Between a forklift's lower frame and its cabinet lies a floor that the steered drive wheel pushes up with 26 kN and a 750 kg battery loads from above. Positions are x from the centre line and y from the cabinet front.

It fits inside a wall of half width 690, front radius 1,877 and corner radius 147, and ends at a cross wall at y = 730. The drive's 500 × 380 mounting plate lies under it, centred on (0, 320), with M16 screws at ±215, ±150 from there. Its motor sweeps 245 across and enters from below. A steering motor, 96 square with a connector 58 forward, stands at (−189, 320).

Battery tracks take M8 at x = ±450, y = 500 and 670; battery stops take M10 at x = ±660, y = 536 and 620. A fan at (−480, 406) blows through 310 × 28. A steering home switch, with a nut 18 across flats, reaches up into the floor at (192, 320). Pump, valves, horn, charging contactor, partition, front strip, cable stand and cables also need threads and ports. Yearly need: 60.

The wheel's push decides the thickness. I take a strip 800 wide across the 707 depth; its openings leave 375. It bends by 26 kN × (707/4 − 380/8) = 3.4 kN m. At 20 mm thick that gives about 135 MPa, against a yield of 225, before counting the drive's own mounting plate.

Because the mounting plate bears on the underside, the wheel's load goes in by contact, and the screws are left with the drive, braking and steering forces, and with the unit's weight when the truck is lifted. An M16 thread through 20 mm has 1.25 diameters of grip.

The plate is laser-cut, then drilled and tapped. A 300 mm bore lets the motor pass with 27 mm all round. A 120 mm wide opening for the steering motor runs into it. The fan has its own slot, and warm air returns through a 150 × 130 opening on the right. Three 70 mm ports pass cables and hoses. Tracks, stops, pump, valves and fan screw into the plate itself, so no nuts are needed underneath.

The model, in CadQuery:

```python
"""Deck."""

import math
import cadquery as cq

SIDES = (-1, 1)
WELD_GAP = 0.1
PLATE = 20  # thickness
BOW_R, BOW_ANGLE, CORNER_R, PLAN_HALF = 1900, 17.5, 170, 713
SKIRT_INSET = 8
SKIRT_T = 15
WALL_Y = 730
AIR_OUTLET = ((520, 670), (270, 400))
DECK_PORT, DECK_PORT_D, FRONT_PORT = (560, 185), 70, (-190, 88)
STEER_Y = 320
MODULE = 3
RING_TEETH = 108
PINION_TEETH = 18
PINION_X = -MODULE * (RING_TEETH + PINION_TEETH) / 2
DRIVE_PLATE_BOLT = (215, 150)
STEER_HOME_X = 192
STRIP_FOOT = (55, 50)
PARTITION_Y = 422
PARTITION_FEET = [(x, PARTITION_Y + 23) for x in (-600, -300, 300, 600)]
TRACK_YS = (500, 670)
TRACK_SCREW_X = 450
RETAINER_SCREWS = [(660, 536), (660, 620)]
CONTACTOR = ((70, 110, 70), [(0, -45), (0, 45)])
FAN_AT = (-480, 406)
FAN_MOUTH = (310, 28)
FAN_SCREW_X = 174
STAND_FOOT = (35, 135)
PUMP_AT, PUMP_SCREWS = (375, 318), [(x, y) for x in (-100, 100) for y in (-88, 88)]
MANIFOLD_AT, MANIFOLD_SCREWS = (370, 150), [(-85, 0), (85, 0)]
HORN_AT, CHARGE_CONTACTOR_AT = (-400, 170), (-300, 192)


def sin(degrees):
    return math.sin(math.radians(degrees))


def cos(degrees):
    return math.cos(math.radians(degrees))


def tan(degrees):
    return math.tan(math.radians(degrees))


def both(points):
    """The points and their mirror images across the centre line."""
    return [(s * x, y) for s in SIDES for x, y in points]


def square(x, y):
    return [(i * x, j * y) for i in SIDES for j in SIDES]


def about(centre, offsets):
    return [(centre[0] + u, centre[1] + v) for u, v in offsets]


def panel(us, vs, radius):
    """A block through the plate between two us and two vs, its corners rounded."""
    return (
        cq.Workplane("XY")
        .center(sum(us) / 2, sum(vs) / 2)
        .rect(us[1] - us[0], vs[1] - vs[0])
        .extrude(-PLATE)
        .edges("|Z")
        .fillet(radius)
    )


CORNER_X = PLAN_HALF - CORNER_R
CORNER_Y = BOW_R - (BOW_R - CORNER_R) * cos(BOW_ANGLE) + (CORNER_X - (BOW_R - CORNER_R) * sin(BOW_ANGLE)) * tan(BOW_ANGLE)


def plan(inset, back):
    """The body seen from above, so far inside its outline, as far back as y = back."""
    bow, corner = BOW_R - inset, CORNER_R - inset
    mid_angle = (BOW_ANGLE + 90) / 2
    bow_x, bow_y = bow * sin(BOW_ANGLE), BOW_R - bow * cos(BOW_ANGLE)
    start_x, start_y = CORNER_X + corner * sin(BOW_ANGLE), CORNER_Y - corner * cos(BOW_ANGLE)
    mid_x, mid_y = CORNER_X + corner * sin(mid_angle), CORNER_Y - corner * cos(mid_angle)
    end_x = CORNER_X + corner
    return (
        cq.Workplane("XY")
        .moveTo(-bow_x, bow_y)
        .threePointArc((0, inset), (bow_x, bow_y))
        .lineTo(start_x, start_y)
        .threePointArc((mid_x, mid_y), (end_x, CORNER_Y))
        .lineTo(end_x, back)
        .lineTo(-end_x, back)
        .lineTo(-end_x, CORNER_Y)
        .threePointArc((-mid_x, mid_y), (-start_x, start_y))
        .close()
    )


FAN_SCREWS = about(FAN_AT, both([(FAN_SCREW_X, 0)]))


def fan_mouth():
    length, width = FAN_MOUTH
    return panel((-length / 2, length / 2), (-width / 2, width / 2), 6)


deck = (
    plan(SKIRT_INSET + SKIRT_T + WELD_GAP, WALL_Y)
    .extrude(-PLATE)
    .pushPoints([(0, STEER_Y)])
    .hole(300)
    .cut(panel((PINION_X - 60, -100), (STEER_Y - 60, STEER_Y + 60), 12))
    .pushPoints(both([DECK_PORT]) + [FRONT_PORT])
    .hole(DECK_PORT_D)
    .pushPoints([(STEER_HOME_X, STEER_Y)])
    .hole(26)
    .cut(fan_mouth().translate((*FAN_AT, 0)))
    .cut(panel(*AIR_OUTLET, 12))
    .pushPoints(about(CHARGE_CONTACTOR_AT, CONTACTOR[1]) + FAN_SCREWS)
    .hole(6)
    .pushPoints(about((0, STEER_Y), square(*DRIVE_PLATE_BOLT)))
    .hole(16)
    .pushPoints(both(RETAINER_SCREWS))
    .hole(10)
    .pushPoints(PARTITION_FEET + both([STRIP_FOOT, STAND_FOOT]) + both([(TRACK_SCREW_X, y) for y in TRACK_YS]))
    .hole(8)
    .pushPoints(about(PUMP_AT, PUMP_SCREWS) + about(MANIFOLD_AT, MANIFOLD_SCREWS) + [HORN_AT])
    .hole(8)
)

result = deck
```
